- Holds up the middle of a mower's sheet cover, just ahead of its engine opening.
- Welded onto a square cross tube, 40 mm wide with 4 mm corner radii. Datum: the tube's front face, at the height of its top, on the centreline.
- Takes one M6 cover screw, entered from above, 140 mm behind the datum and 38 mm above it. The cover's underside rises 2.7° toward the rear there. The screw reaches 8.4 mm below that underside.
- A turning 20 mm shaft crosses below, centred 97 mm behind the datum and 20 mm under the tube's top.
- End no further than 190 mm behind the datum, where the engine rises.
- Load: a person leaning on the cover, 300 N down at the screw.
- Outdoors; 30 a year.

This is a short cantilever from the tube to the screw, so I make it one strip of 6 mm S235, 30 mm wide. 300 N at 102 mm from the first bend gives 300 × 102 / 180 = 170 MPa, below the 235 MPa yield. At 4 mm thick the same strip would reach 380 MPa and stay bent.

The strip is laser-cut and bent twice. A 32 mm foot lies on the tube for welding. A 30° ramp then lifts the strip to the cover's height, and the end levels out at 2.7° so that the cover lies flat on it. Both bends have an inside radius of 9 mm, one and a half times the thickness.

The 6 mm plate takes the M6 thread directly, so no loose nut has to be held under a closed cover. The thread is masked when the chassis is powder-coated.

CAD program (build123d, mm):

```python
"""Cover stay. Carries the middle of the cover ahead of the opening.

The origin lies on the tube's top, 6 mm behind its front face; y points to the rear and z up.
"""

import math
from build123d import *

TUBE = 40
RAIL_Z = 342
RAIL_FRONT = -905
TAB_T = 6
STAY_W, STAY_FOOT, STAY_RAMP = 30, 32, 30
COVER_T = 2
COVER_REAR = 166
COVER_Z = 446
COVER_SLOPE = 2.7
TOP_SCREW = 932


def drill(diameter, places, depth=12):
    """Holes along the z of each place, as deep to one side as to the other."""
    add([place * Solid.make_cylinder(diameter / 2, 2 * depth, Plane.XY.offset(-depth)) for place in places], mode=Mode.SUBTRACT)


COVER_AT = Pos(0, COVER_REAR, COVER_Z) * Rot(COVER_SLOPE, 0, 0)  # the middle of the top's rear edge
STAY_AT = Pos(0, RAIL_FRONT + 6, RAIL_Z + TUBE / 2)
STAY_PAD = STAY_AT.inverse() * COVER_AT * Pos(0, -TOP_SCREW, -COVER_T)  # where the top screw meets the stay

pad, slope, ramp = STAY_PAD.position, math.tan(math.radians(COVER_SLOPE)), math.tan(math.radians(STAY_RAMP))
knee = (pad.Z - pad.Y * slope - TAB_T + STAY_FOOT * ramp) / (ramp - slope)
top = [(0, TAB_T), (STAY_FOOT, TAB_T), (knee, TAB_T + (knee - STAY_FOOT) * ramp), (pad.Y + 14, pad.Z + 14 * slope)]
with BuildPart() as stay:
    with BuildSketch(Plane.YZ):
        with BuildLine():
            face = FilletPolyline(*top, radius=[1.5 * TAB_T, 2.5 * TAB_T])
            offset(face, amount=TAB_T, side=Side.RIGHT)
        make_face()
    extrude(amount=STAY_W / 2, both=True)
    drill(6, [STAY_PAD])  # tapped M6

result = stay.part
```
